A pair of these holds a round air nipper, 45 h9 and 0.75 kg, ahead of a moving slider. The nipper must turn to any angle and then stay put. One of the pair may merely guide, but both are to be the same piece: 1,000 a year.

Put the origin on the M5 x 30 fixing screw, which crosses the slider; x runs toward the nipper, whose axis is square to both and lies at x = 39. The slider is 15 mm thick, with round seats of 13.5 mm, 0.5 mm deep, about the screw on both faces. It ends at x = 7.5.

Gripping the nipper must not loosen the hold on the slider. Nuts are M5, 8 mm across flats, and there is no room for a second spanner. The pair can be set as close as 20.5 mm between centres. The blades can load one piece with about 700 N along x. The shop air is humid.

The nipper needs a thin, springy ring and the slider needs stiff ears. Bent strip has one thickness, so the band is investment cast in 42CrMo4, then tempered, bored, drilled and zinc plated.

The ring is about 1.4 mm thick and bored 45.12 mm, which leaves 0.1 mm of play after plating. The ears are 3.5 mm thick. A pinch screw at x = 12 passes ahead of the slider. Between the screws a groove thins each ear to 1.2 mm, so the ring can close while the ears stay tight. On the smallest nipper this flexure is estimated at 680 MPa of about 800, to be tested.

A 13 mm boss inside each ear snaps into the slider's seat. The ears stand 0.5 mm clear, so the slider's front edge does not prop the flexure.

Lugs 8.3 mm apart on one ear keep the nuts from turning. At 20 mm wide, two bands fit at the closest spacing.

The part in build123d (millimetres):

```python
"""Band."""

from build123d import *

EDGE = 0.5
CLEAR = {4: 4.5, 5: 5.5, 6: 6.6}  # clearance hole of each metric screw
SLIDER_T = 15
SPOT_DEPTH = 0.5
NIPPER_D, RING_PLAY = 45, 0.12  # the nipper's body, 45 h9, slides in; the zinc leaves 0.1 of this play
RING_T, RING_X, BAND_W = 1.5, 39, 20
EAR_T, EAR_END, EAR_CORNER, EAR_ROOT_OUT, EAR_ROOT_IN = 3.5, -8, 4, 3, 5
EAR_GAP = 0.5  # the ears stand clear of the slider, so that its front edge doesn't prop the flexures
BOSS_D, BOSS_RAMP, BOSS_FRONT = 13, 2, 4  # a boss inside each ear springs into the slider's seat and bears there; it ends behind the flexure
FLEXURE_X, FLEXURE_W, FLEXURE_T, FLEXURE_R = 6, 3.5, 1.2, 1
PINCH_X = 12
BAND_SCREW = 5
RIB_W, RIB_T = 6.5, 0.5  # across the ear at +y, under each nut
LUG_T, LUG_GAP = 2, 8.3  # two lugs on each rib keep its nut from turning
RING_D = NIPPER_D + RING_PLAY
BOSS_Y = SLIDER_T / 2 - SPOT_DEPTH
EAR_IN = SLIDER_T / 2 + EAR_GAP
EAR_OUT = EAR_IN + EAR_T


def section(points, plane=Plane.XY):
    """A closed outline as a sketch."""
    with BuildSketch(plane) as sketch:
        Polygon(*points, align=None)
    return sketch.sketch


def across(x):
    """The plane square to the x axis at x; its coordinates are y and z."""
    return Plane.YZ.offset(x)


def make_band_blank():
    """The band without its holes."""
    edge, rib = BAND_W / 2, EAR_OUT + RIB_T
    with BuildPart() as blank:
        with BuildSketch() as outside:
            with Locations((RING_X, 0)):
                Circle(NIPPER_D / 2 + RING_T)
            with Locations((EAR_END, 0)):
                Rectangle(RING_X - EAR_END, 2 * EAR_OUT, align=(Align.MIN, Align.CENTER))
            fillet([v for v in outside.vertices() if v.X > 0 and abs(abs(v.Y) - EAR_OUT) < 1e-6], EAR_ROOT_OUT)
        extrude(amount=edge, both=True)
        with BuildSketch() as inside:
            with Locations((RING_X, 0)):
                Circle(RING_D / 2)
            with Locations((EAR_END, 0)):
                Rectangle(RING_X - EAR_END, 2 * EAR_IN, align=(Align.MIN, Align.CENTER))
            fillet([v for v in inside.vertices() if v.X > 0 and abs(abs(v.Y) - EAR_IN) < 1e-6], EAR_ROOT_IN)
            with Locations((FLEXURE_X, EAR_OUT), (FLEXURE_X, -EAR_OUT)):  # flexures, so that the ring can be pinched while the ears stay tight
                RectangleRounded(FLEXURE_W, 2 * (EAR_T - FLEXURE_T), FLEXURE_R)
        extrude(amount=edge, both=True, mode=Mode.SUBTRACT)
        with Locations(*[Plane((RING_X, 0, side * edge), z_dir=(0, 0, side)) for side in (1, -1)]):  # lead-ins for the nipper
            CounterSinkHole(RING_D / 2, RING_D / 2 + EDGE, counter_sink_angle=90)
        with Locations(Plane.XZ):  # the bosses: a round between the ears, less the slider's room
            Cylinder(BOSS_D / 2, 2 * EAR_IN)
        half = [(-BOSS_D / 2, EAR_IN), (BOSS_RAMP - BOSS_D / 2, BOSS_Y), (BOSS_FRONT, BOSS_Y), (BOSS_FRONT, EAR_IN), (PINCH_X, EAR_IN)]
        extrude(section([*half, *[(x, -y) for x, y in reversed(half)]]), edge, both=True, mode=Mode.SUBTRACT)
        with BuildSketch(*[across(x - RIB_W / 2) for x in (0, PINCH_X)]):  # ribs, with the nuts' lugs
            half = [(EAR_OUT, edge), (rib, edge), (rib + LUG_T, edge - LUG_T), (rib + LUG_T, LUG_GAP / 2), (rib, LUG_GAP / 2)]
            Polygon(*[(y, -z) for y, z in half], *reversed(half), align=None)
        extrude(amount=RIB_W)
        with BuildSketch(Plane.XZ):
            with Locations((EAR_END, 0)):
                RectangleRounded(2 * (RING_X + RING_D), BAND_W, EAR_CORNER, align=(Align.MIN, Align.CENTER))
        extrude(amount=RING_D, both=True, mode=Mode.INTERSECT)
    return blank.part


with BuildPart() as band:
    add(make_band_blank())
    with Locations(Plane.XZ), Locations((0, 0), (PINCH_X, 0)):
        Hole(CLEAR[BAND_SCREW] / 2)

result = band.part
```
